A fanless computer gives off 30 W through its lid, and that heat has to reach an aluminium plate 22 mm above it with a drop of no more than 6 K. The lid is 150 x 105 mm. A soft thermal pad, 2 mm thick when squeezed and rated 5 W/mK, lies on the lid to take up tolerances; the part fills the rest of the gap. Above the middle of the lid, the 6 mm plate has two countersunk M4 clearance holes 24 mm apart, and the part must lift off together with the plate. 1,000 are needed a year.

With the pad in place, 20 mm of gap is left, so the part is a plain 6061 block 20 mm high. Its footprint follows from the pad, which resists heat far more than the metal does. At 80 x 60 mm the pad drops 30 x 0.002 / (5 x 0.0048) = 2.5 K and the block 30 x 0.020 / (167 x 0.0048) = 0.75 K. That leaves 2.7 K of the 6 K for the dry joint against the plate, which is to be tested.

Two blind M4 threads in the top, 24 mm apart, let the block hang from the plate and come away with it. They are 9 mm deep; a 12 mm screw through the 6 mm plate uses 6 mm of that. The holes stop well short of the lower face, so the pad sees an unbroken surface.

Sawn flat bar, drilled and tapped, is all that this needs.

The model, in OpenSCAD:

```openscad
// Computer bridge.

$fn = 96;
eps = 0.01;

BASE_H = 300;
TOP_T = 6;
TOP_Z = BASE_H - TOP_T;
PITCH = [[3, 0.5], [4, 0.7], [5, 0.8], [6, 1], [8, 1.25], [10, 1.5]];
TAP_DRILL = [[3, 2.5], [4, 3.3], [5, 4.2], [6, 5], [8, 6.8], [10, 8.5]];
DECK_T = 4;
DECK_Z = 223;
DECK_TOP = DECK_Z + DECK_T;
COMPUTER = [150, 105, 45];
// heat goes through pads and bridges into the top plate
GAP_PAD_T = 2;
BRIDGE_SCREW = 12;
BRIDGE_THREAD = 9;
COMPUTER_BRIDGE = [80, 60, TOP_Z - GAP_PAD_T - DECK_TOP - COMPUTER[2]];
SIDES = [1, -1];  // left, right

// Flat-bottomed holes, each along the -z of its place.
module bore(places, d, depth) {
    for (p = places)
        translate([p[0], p[1], -depth])
            cylinder(d = d, h = depth + eps);
}

// Tapped holes; the tap drill goes three pitches deeper.
module blind_thread(places, size, depth) {
    bore(places, size, depth);
    bore(places, lookup(size, TAP_DRILL), depth + 3 * lookup(size, PITCH));
}

module bridge() {
    size = COMPUTER_BRIDGE;
    difference() {
        translate([-size[0] / 2, -size[1] / 2, -size[2]])
            cube(size);
        blind_thread([for (s = SIDES) [s * BRIDGE_SCREW, 0]], 4, BRIDGE_THREAD);
    }
}

bridge();
```
